A camera fork turns endlessly on the front of a sealed tube, and this shaft carries it; 60 a year. Take z = 0 at the fork's flat rear face, forward positive. The fork has a 12 mm centring bore and four M3 threads on a 33 mm circle. The bore's mouth is a recess, 15.8 mm wide and 1.15 mm deep, for a 12 x 1.5 O-ring that seals against the shaft's flange. Two 20 x 32 x 7 bearings lie at z = −50 to −43 and −36 to −29, and two 25 mm shaft seals at −26 to −12. A 25 mm V-ring turns with the shaft and runs on a fixed face at −10. A gear with a 16 mm bore and a 4 mm key drives it with 1.05 N m from −66.2 to −50, and a fixed plate begins at −69. A 3.2 mm wire bundle passes through; at the rear an 8 mm silicone sleeve on a slip ring closes the way, yet the tube's nitrogen must reach the fork. A hand may press with 100 N at z = +70, in sewage.

The sizes step up towards the fork, 16, 20, then 25 mm, so gear, bearings and seals all go on from the rear. A 20° cone from 22.4 mm leads the seal lips onto their track. The track is ground to 24.95 mm, and 25 microns of hard chrome a side bring it to 25 and resist grit. The body is 316 because its front end stands in sewage.

The hand sets the bearing load: 100 N x 102.5 / 14 = 730 N on the rear bearing and 830 N on the front one, against a static rating of about 2,300 N. Bending at the front bearing is 10,250 / 765 = 13 MPa.

An 8 mm bore takes wires and sleeve and leaves 1.5 mm under the keyseat. Since the sleeve closes the bore, a 2 mm cross hole between the bearings lets the nitrogen in. A 42 mm flange, 4 mm thick, takes countersunk screws, whose flush heads leave the V-ring a flat face to lie against. A circlip groove behind the gear holds the shaft in. Both journals are turned in one chucking.

The part in CadQuery (millimetres):

```python
"""Spindle, about Z: z = 0 is its rear end, and the fork's rear face lies at z = 68.5. Names ending in _Y count forward from a point 200 mm behind that face."""

import math
import cadquery as cq

CLEAR = {1.6: 1.8, 2: 2.4, 2.5: 2.9, 3: 3.4, 4: 4.5, 5: 5.5, 6: 6.6, 8: 8.4}  # clearance holes
WIPER_W = 6
CHROME = 0.025  # each seal track is drawn as plunge-ground; so much hard chrome a side, polished to Ra 0.4, brings it to size
RELIEF = 1.2  # the grinding wheel's run-out at a shoulder
PINION_KEY = 4

NOSE_Y, ROLL_BEARING_Y, ROLL_BEARING = (146, 188), (150, 164), (20, 32, 7)  # two 6804
ROLL_SEAL_D = 25
RETAINER_T = 2
ROLL_TRACK, ROLL_LEAD_IN = ROLL_SEAL_D - 2 * CHROME, 22.4  # the seals' track, and the small end of its 20 degree cone to DIN 3760
SPINDLE_Y, SPINDLE_FLANGE_Y, SPINDLE_FLANGE_D = 131.5, NOSE_Y[1] + RETAINER_T + WIPER_W, 42
FORK_Y = SPINDLE_FLANGE_Y + 4
FORK_PCD = 33
GEAR_SEAT_D, ROLL_GEAR_Z, ROLL_KEY_Z = 16, 2.3, (4.5, 16.5)  # along the spindle


def keyseat(start, end, shaft, key):
    """A DIN 6885 seat on the +y side of a shaft along Z."""
    depth = {4: 2.5, 6: 3.5}[key]
    return cq.Workplane("ZX", origin=(0, shaft / 2 - depth, (start + end) / 2)).slot2D(end - start, key).extrude(key)


def spindle_profile(stock=0):
    """The groove takes a DIN 471 16 circlip, which holds the shaft in by way of the gear and the bearings. stock: what is left on the seals' track for grinding."""
    d, gear, track, rim = ROLL_BEARING[0] - 0.01, GEAR_SEAT_D - 0.02, ROLL_TRACK + stock, SPINDLE_FLANGE_D
    journal, shoulder, flange, face = (y - SPINDLE_Y for y in (ROLL_BEARING_Y[0] + 0.2, ROLL_BEARING_Y[1] + ROLL_BEARING[2], SPINDLE_FLANGE_Y, FORK_Y))
    cone = (track - ROLL_LEAD_IN) / 2 / math.tan(math.radians(20))
    return [(9, 0), (gear - 0.6, 0), (gear, 0.3), (gear, ROLL_GEAR_Z - 1.1), (15.2, ROLL_GEAR_Z - 1.1), (15.2, ROLL_GEAR_Z), (gear, ROLL_GEAR_Z), (gear, journal),
            (d - 1, journal), (d, journal + 0.5), (d, shoulder), (ROLL_LEAD_IN, shoulder), (track, shoulder + cone),
            (track, flange - RELIEF), (ROLL_SEAL_D - 0.5, flange - RELIEF), (ROLL_SEAL_D - 0.5, flange), (rim - 0.6, flange), (rim, flange + 0.3), (rim, face - 0.3), (rim - 0.6, face),
            (11.96, face), (11.96, face + 2.5), (11, face + 3), (9, face + 3), (8, face + 2.5), (8, 0.5)]


spindle = (
    cq.Workplane("XZ")
    .polyline([(d / 2, z) for d, z in spindle_profile()])
    .close()
    .revolve(360, (0, 0, 0), (0, 1, 0))
    .cut(keyseat(*ROLL_KEY_Z, GEAR_SEAT_D, PINION_KEY))
)
spindle = (
    spindle.copyWorkplane(cq.Workplane("YX", origin=(0, 0, SPINDLE_FLANGE_Y - SPINDLE_Y)))
    .polarArray(FORK_PCD / 2, 45, 360, 4)
    .cskHole(CLEAR[3], 2.24 * 3, 90, depth=FORK_Y - SPINDLE_FLANGE_Y)
)
spindle = (
    spindle.copyWorkplane(cq.Workplane("YZ", origin=(ROLL_BEARING[0] / 2, 0, (sum(ROLL_BEARING_Y) + ROLL_BEARING[2]) / 2 - SPINDLE_Y)))
    .hole(2, ROLL_BEARING[0] / 2)  # lets the nitrogen into the fork
)

result = spindle
```
